A 420 g radar stands on a drone's nose and must be held 82 mm above a metal shelf. The datum is the radar's axis at the shelf's top. The shelf reaches only 10 mm ahead of the axis and has two M4 threads 16 mm behind it, at 24 mm to either side.

The radar's body is 76 mm across at its lower edge. Below that it has a spigot 70.2 mm in diameter and 13.5 mm deep, with an M3 thread on the left and right, 7 mm under the edge; the threads' axes rise 3.5° outward. Its plug points down, 14 mm behind the axis. The support is fitted from above through an 87 mm hole in the nose cover. Allow 3 g in any direction, rain, sun and washing. The run is 20,000 a year.

A hollow cone suits both ends: 86 mm at the foot, which just passes the cover's hole, and 76 mm at the top, flush with the radar. I mould it in UV-stabilised PC-ABS with 2.5 mm walls at foot and rim; it is tough and takes a clean outer surface. The plain grade would turn brittle in the sun.

A deck 14 mm below the rim closes the cone and leaves a socket for the spigot. A 16 mm hole in the deck passes the plug. The two M3 holes are drilled square to the sloping wall afterwards, which saves two slides in the mould.

The shelf screws must be reached from above, before the radar goes on. So two hollow columns run from the deck to the foot, and each screw's head sits on a 3 mm floor. At 3 g the radar pulls 12.4 N about 120 mm up: 1.5 N m. The screws are 26 mm behind the shelf's front edge, so together they hold 57 N.

The part in FreeCAD (millimetres):

```python
"""Radar pedestal, in the drone's coordinates: the nose points to -y, z is up, and the brief's datum lies at (0, -424, 525)."""

import math
import FreeCAD as App
import Part
from FreeCAD import Vector

SIDES = (1, -1)  # left, right
CLEAR = {3: 3.4, 4: 4.5, 5: 5.5, 6: 6.6, 8: 8.5}  # clearance holes
RADAR_Y = -424
RADAR_D = 76
RADAR_FOOT = 86
RADAR_JOINT = 607
SHELF_Z = 521
SHELF_T = 4
PEDESTAL_SCREW = (24, -408)
RADAR_SCREW_Z = 600


def peg(a, b, d, d_end=None):
    """A cylinder from a to b, or a cone if the second diameter is given."""
    a, b = Vector(a), Vector(b)
    if d_end is None:
        return Part.makeCylinder(d / 2, (b - a).Length, a, b - a)
    return Part.makeCone(d / 2, d_end / 2, (b - a).Length, a, b - a)


RADAR_DECK, RADAR_PLUG_Y = RADAR_JOINT - 14, RADAR_Y + 14


def radar_screw_seats():
    taper = math.atan2((RADAR_FOOT - RADAR_D) / 2, RADAR_JOINT - SHELF_Z - SHELF_T)
    r = RADAR_D / 2 + (RADAR_JOINT - RADAR_SCREW_Z) * math.tan(taper)
    return [(Vector(side * r, RADAR_Y, RADAR_SCREW_Z), Vector(side * math.cos(taper), 0, math.sin(taper))) for side in SIDES]


def pedestal_holes():
    return [peg(at + out * 0.6, at - out * 5.5, CLEAR[3]) for at, out in radar_screw_seats()]


def pedestal_room():
    foot = SHELF_Z + SHELF_T
    return peg((0, RADAR_Y, foot), (0, RADAR_Y, RADAR_DECK - 2.5), RADAR_FOOT - 5, RADAR_D - 3)


def pedestal_blank():
    foot = SHELF_Z + SHELF_T
    part = peg((0, RADAR_Y, foot), (0, RADAR_Y, RADAR_JOINT), RADAR_FOOT, RADAR_D)
    part = part.cut(pedestal_room())
    part = part.cut(peg((0, RADAR_Y, RADAR_DECK), (0, RADAR_Y, RADAR_JOINT), RADAR_D - 5.5, RADAR_D - 5))
    for side in SIDES:
        x, y = side * PEDESTAL_SCREW[0], PEDESTAL_SCREW[1]
        part = part.fuse(peg((x, y, foot), (x, y, RADAR_DECK - 1), 12.4, 14)).removeSplitter()
        part = part.cut(peg((x, y, foot + 3), (x, y, RADAR_DECK + 0.5), 8.2, 9.8))
        part = part.cut(peg((x, y, foot - 1), (x, y, foot + 4), CLEAR[4]))
    return part.cut(peg((0, RADAR_PLUG_Y, RADAR_DECK - 3), (0, RADAR_PLUG_Y, RADAR_DECK + 1), 16))  # for the radar's plug


part = pedestal_blank()
for screw_hole in pedestal_holes():
    part = part.cut(screw_hole)

result = part.removeSplitter()
Part.show(result)
```
